With its spring charged, a circuit breaker's camshaft is held by a prop that bears on a small roller. This pin carries the roller on the side of a wheel fixed to the camshaft.

- Wheel: steel, 10 mm thick, with a 9 mm hole 30 mm from the shaft's axis. The pin must not stand out on the far side.
- Roller: 18 mm outside, 11.6 mm wide, needing 12 mm of axial room. Its needle bearing, 10 mm in bore and 10 mm long, has no inner ring, so the needles run directly on the pin.
- The roller's steel ring has a 14 mm bore; the pin must keep it from sliding off.
- Steady load: 11 N m at 30 mm, about 370 N, across the pin.
- At each charging the roller lands on the prop with about 1.2 J (half of 11 N m x 0.21 rad).
- 10,000 cycles, indoors. 1,500 a year.

Needles run straight on this pin, so it has to be as hard and round as a bearing ring. It is turned from 16MnCr5, case hardened 0.6 mm deep to 60 HRC, and ground. The core stays tough for the blow at each charging.

The race is 9.99 mm in diameter and 12 mm long, which gives the roller 0.4 mm of end play. Beyond it a head 16 mm across laps 1 mm over the roller's ring and holds it on without a clip.

The tail is 9.02 mm, pressed into the wheel over its full 10 mm. Being thinner than the race, it slips through the bearing at assembly without scraping the needles, and the step stops the pin at the right depth.

The steady load acts 6 mm from the wheel: 370 x 6 / 72 gives about 31 MPa at the tail. The blow is far harsher. If prop, shafts and bearings together give 0.3 mm, stopping 1.2 J takes a peak of 2 x 1.2 / 0.0003 = 8,000 N, and 8,000 x 6 / 72 gives about 670 MPa. The core yields at roughly 600 MPa, so little or no margin is left, and stiffer parts would make it worse. The pin is therefore not yet proven for the blow: before the series is made, a first drive must be charged 10,000 times, and its pin then checked for bending and for a loose seat in the wheel.

The model, in CadQuery:

```python
"""Holding pin."""

import cadquery as cq

PIN_TIGHT = 0.02
RACE_PLAY = 0.01  # a journal on which needles run, off its size
LATCH_GAP = 12
SMALL_PIN_D = 10
SMALL_RACE = SMALL_PIN_D - RACE_PLAY
HOLD_WHEEL_X = (141.5, 151.5)

pin = (
    cq.Workplane("XY", origin=(0, 0, HOLD_WHEEL_X[0] - HOLD_WHEEL_X[1]))
    .circle((SMALL_PIN_D - 1 + PIN_TIGHT) / 2)
    .extrude(HOLD_WHEEL_X[1] - HOLD_WHEEL_X[0])
    .faces(">Z")
    .workplane()
    .circle(SMALL_RACE / 2)
    .extrude(LATCH_GAP)
    .faces(">Z")
    .workplane()
    .circle(16 / 2)
    .extrude(1.4)
    .edges("<Z or >Z")
    .chamfer(0.5)
)

result = pin
```
